- Links a robot's roll drive to its bending fork, with gear shafts running inside.
- Datum: the wrist centre, where the roll axis crosses the bend axis.
- Behind, at 478: the roll reducer's face, with a 300 mm register, 36 M16 threads on a 556 mm circle and a 12 mm pin on that circle.
- Inside, facing back at 330: a bevel cartridge with a 195 mm register, 34 long, and eight M10 screws on 232 mm.
- One side, at 240: the bend reducer, with a 400 mm register, 24 M20 screws on 320 mm and a 12 mm pin 130 off axis.
- Other side, at 200: a bearing sleeve with a 150 mm register and twelve M8 screws on 128 mm; its 86 mm nose reaches inward.
- Bevel gears come in with these parts: 189 mm across on the cartridge and on the bend reducer, 107 mm on the sleeve's shaft.
- The fork's bridge passes 190 from the bend axis.
- For mastering, pin gauges join 8 mm holes here to those of both neighbours at zero: the forearm's is 615 behind and 353 out on the bend reducer's side, the fork's 278 out on that side and 310 up.
- Load: 30 kN and 30 kN·m at the centre.
- Holds grease; sprayed outside, IP67. Each reducer brings an O-ring in its face, of 440 mm bore at the roll and 360 mm at the bend.
- Sixty a year.

The part is a hollow T that must be both a grease tank and a beam, so I cast it in ductile iron in sand. A neck runs from the roll flange to a cross drum of 165 mm radius, which passes inside the fork's bridge.

The neck is weakest near the drum, 280 outside and 236 inside. There the moment is 30 + 30 × 0.24 = 37 kN·m, or about 35 MPa. Two gussets on the bend reducer's side tie flange, neck and drum together.

The roll flange is 38 thick, and its screw heads are sunk 17. Left as cast, the 36 pockets for these heads would be too rough and uneven a seat for screws that carry the whole wrist. So the pockets are cast 13 deep and spot-faced to 17, 26 wide, with a back-facing tool through the screw holes. An inner bulkhead carries the cartridge, so its shafts can be shimmed on a bench first. All four faces are bored for their registers. O-ring grooves are cut at the bulkhead and the sleeve seat, and two threaded plugs in the drum fill and drain the grease.

The model, in CadQuery:

```python
"""Wrist housing."""

import math
import cadquery as cq

FOREARM_LENGTH = 1495  # elbow to wrist centre
STOCK = 4  # machining stock on castings
LEAD = 1  # lead-in chamfer of bores and spigots
PITCH = {8: 1.25, 10: 1.5, 20: 2.5}  # ISO 261 coarse threads


def outline(plane, corners):
    """A sketch through corners (u, v, c): c > 0 rounds the corner, c < 0 chamfers it."""
    points = [cq.Vector(*c[:2]) for c in corners]
    sketch = cq.Workplane(plane)
    for k, (p, corner) in enumerate(zip(points, corners)):
        c = corner[2] if len(corner) > 2 else 0
        back, on = (points[k - 1] - p).normalized(), (points[(k + 1) % len(points)] - p).normalized()
        half = back.getAngle(on) / 2
        leg = c / math.tan(half) if c > 0 else -c
        start, end = p + back * leg, p + on * leg
        sketch = sketch.lineTo(start.x, start.y) if k else sketch.moveTo(start.x, start.y)
        if c > 0:
            crown = p + (back + on).normalized() * (c / math.sin(half) - c)
            sketch = sketch.threePointArc((crown.x, crown.y), (end.x, end.y))
        elif c < 0:
            sketch = sketch.lineTo(end.x, end.y)
    return sketch.close()


def lathe(plane, profile):
    """A profile of (radius, height, corner) revolved about the plane's y axis."""
    return outline(plane, profile).revolve(360, (0, 0), (0, 1))


def spin(places, profile):
    """A profile revolved about the normal at each of the places on a face."""
    tool = lathe("XZ", profile).val()
    return places.eachpoint(lambda loc: tool.moved(loc), True)


def bore(floor, d, rise):
    """A milled bore with a chamfered mouth: its wall rises from the floor."""
    r, top = d / 2, rise + STOCK + 1
    return spin(floor, [(0, 0), (r, 0), (r, rise - LEAD), (r + LEAD, rise), (r + LEAD, top), (0, top)])


def tapped(places, m, depth):
    r, core, end = m / 2, round(m - PITCH[m], 1) / 2, depth + 3 * PITCH[m]
    return spin(places, [(0, 1), (r, 1), (r, -depth), (core, -depth), (core, -end), (0, -end - 0.6 * core)])


def reamed(places, d, depth):
    r, core, full = d / 2, round(d - 0.4, 1) / 2, depth - 0.5
    return spin(places, [(0, 1), (r, 1), (r, -full), (core, -full), (core, -depth), (0, -depth - 0.6 * core)])


SQUEEZE, GROOVE_WIDTH = 0.2, 1.3  # of an O-ring's cord


def groove_for(inner, cord, face):
    """The ring lies against the groove's outer wall."""
    r = inner / 2 + cord
    return face.circle(r).circle(r - GROOVE_WIDTH * cord).extrude(-(1 - SQUEEZE) * cord)


ROLL_FACE = 1017
ROLL_PILOT = 300
PITCH_SEAT = 240
PITCH_PILOT = 400
SLEEVE_BORE = 150
SLEEVE_SEAT = 200
BULKHEAD = -330
BULKHEAD_T = 34
CARTRIDGE_PILOT = 195
DOWEL_DEPTH = 18
WRIST_BACK = ROLL_FACE - FOREARM_LENGTH
WRIST_FLANGE, WRIST_R, SLEEVE_HOLE = WRIST_BACK + 38, 165, 112
WRIST_SIDES = (-PITCH_SEAT - 8, SLEEVE_SEAT + 8)
NECK = [(306, WRIST_BACK), (306, WRIST_FLANGE, 5), (256, WRIST_FLANGE, 15), (190, -380, 100), (140, -240, 300), (138, -60)]
NECK_ROOM = [
    (146, WRIST_BACK - 9),
    (146, WRIST_FLANGE),
    (156, -385),
    (142, BULKHEAD - STOCK, -4),
    (CARTRIDGE_PILOT / 2 - STOCK, BULKHEAD - STOCK),
    (CARTRIDGE_PILOT / 2 - STOCK, BULKHEAD + BULKHEAD_T),
    (132, BULKHEAD + BULKHEAD_T, -6),
    (118, -240),
    (116, -60),
]
ROLL_CLEAR, ROLL_SINK, ROLL_SUNK = 17.5, 26, 17  # M16 screws


def back_face(x):
    return cq.Workplane("ZY", origin=(x, 0, 0))


def front_face(x):
    return cq.Workplane("YZ", origin=(x, 0, 0))


def pitch_face(y):
    return cq.Workplane("XZ", origin=(0, y, 0))


def sleeve_face(y):
    return cq.Workplane("ZX", origin=(0, y, 0))


def roll_bolts(x):
    return front_face(x).polarArray(278, 5, 360, 36)


def wrist_casting():
    wrist = lathe("YX", [(0, NECK[0][1]), *NECK, (0, NECK[-1][1])])
    wrist = wrist.union(
        lathe(
            "XY",
            [
                (0, WRIST_SIDES[0]),
                (250, WRIST_SIDES[0], 5),
                (250, -205, 12),
                (WRIST_R, -175, 30),
                (WRIST_R, 150, 20),
                (184, 170, 10),
                (184, WRIST_SIDES[1], 8),
                (0, WRIST_SIDES[1]),
            ],
        )
    )
    for y in (-85, 85):
        wrist = wrist.union(front_face(WRIST_R - 10).center(y, 0).circle(15).extrude(13))
    # gussets
    gusset = outline(
        "XY",
        [(WRIST_FLANGE - 5, -90), (WRIST_FLANGE - 5, -232), (-330, -185, 200), (-190, -232), (-110, -90)],
    ).extrude(12, both=True)
    for z in (-70, 70):
        wrist = wrist.union(gusset.translate((0, 0, z)))
    wrist = wrist.cut(
        lathe(
            "XY",
            [
                (0, WRIST_SIDES[0] - 1),
                (106, WRIST_SIDES[0] - 1),
                (106, -190),
                (140, -160),
                (140, 165, -12),
                (SLEEVE_HOLE / 2, 165),
                (SLEEVE_HOLE / 2, WRIST_SIDES[1] + 1),
                (0, WRIST_SIDES[1] + 1),
            ],
        )
    )
    wrist = wrist.cut(lathe("YX", [(0, NECK_ROOM[0][1]), *NECK_ROOM, (0, NECK_ROOM[-1][1])]))
    # the screw heads' pockets, with stock on their floors
    pocket = ROLL_SUNK - STOCK
    return wrist.cut(roll_bolts(WRIST_FLANGE - pocket).circle((ROLL_SINK + 1) / 2).extrude(pocket + 1))


piece = wrist_casting()

# seats
piece = (
    piece.cut(bore(back_face(WRIST_BACK + 10), ROLL_PILOT, 10))
    .cut(back_face(BULKHEAD).circle(264 / 2).extrude(2 * STOCK + 1))
    .cut(bore(back_face(BULKHEAD + BULKHEAD_T + 1), CARTRIDGE_PILOT, BULKHEAD_T + 1))
    .cut(bore(pitch_face(-PITCH_SEAT), PITCH_PILOT, 8))
    .cut(bore(sleeve_face(SLEEVE_SEAT), SLEEVE_BORE, 8))
)

# grooves
piece = piece.cut(groove_for(205, 3, back_face(BULKHEAD))).cut(groove_for(140, 3, sleeve_face(SLEEVE_SEAT)))

# holes
piece = (
    piece.cut(tapped(front_face(WRIST_R + 3).pushPoints([(-85, 0), (85, 0)]), 10, 33))
    # spot-faced by a back-facing tool through the holes
    .cut(roll_bolts(WRIST_FLANGE).circle(ROLL_SINK / 2).extrude(-ROLL_SUNK))
    .cut(roll_bolts(WRIST_FLANGE).circle(ROLL_CLEAR / 2).extrude(WRIST_BACK - WRIST_FLANGE - 1))
    .cut(reamed(back_face(WRIST_BACK).pushPoints([(0, 278)]), 12, DOWEL_DEPTH))
    .cut(tapped(back_face(BULKHEAD).polarArray(116, 22.5, 360, 8), 10, 20))
    .cut(tapped(pitch_face(-PITCH_SEAT).polarArray(160, 7.5, 360, 24), 20, 35))
    .cut(reamed(pitch_face(-PITCH_SEAT).pushPoints([(130, 0)]), 12, DOWEL_DEPTH))
    .cut(tapped(sleeve_face(SLEEVE_SEAT).polarArray(64, 15, 360, 12), 8, 26))
)

# reamed holes for mastering: at an axis's zero, a pin gauge enters one and its mate on the next link
piece = piece.cut(reamed(pitch_face(-NECK[0][0]).pushPoints([(WRIST_BACK + 12, 0)]), 8, 12)).cut(
    reamed(cq.Workplane("XY", origin=(0, 0, 250)).pushPoints([(0, -228)]), 8, 12)
)

result = piece
```
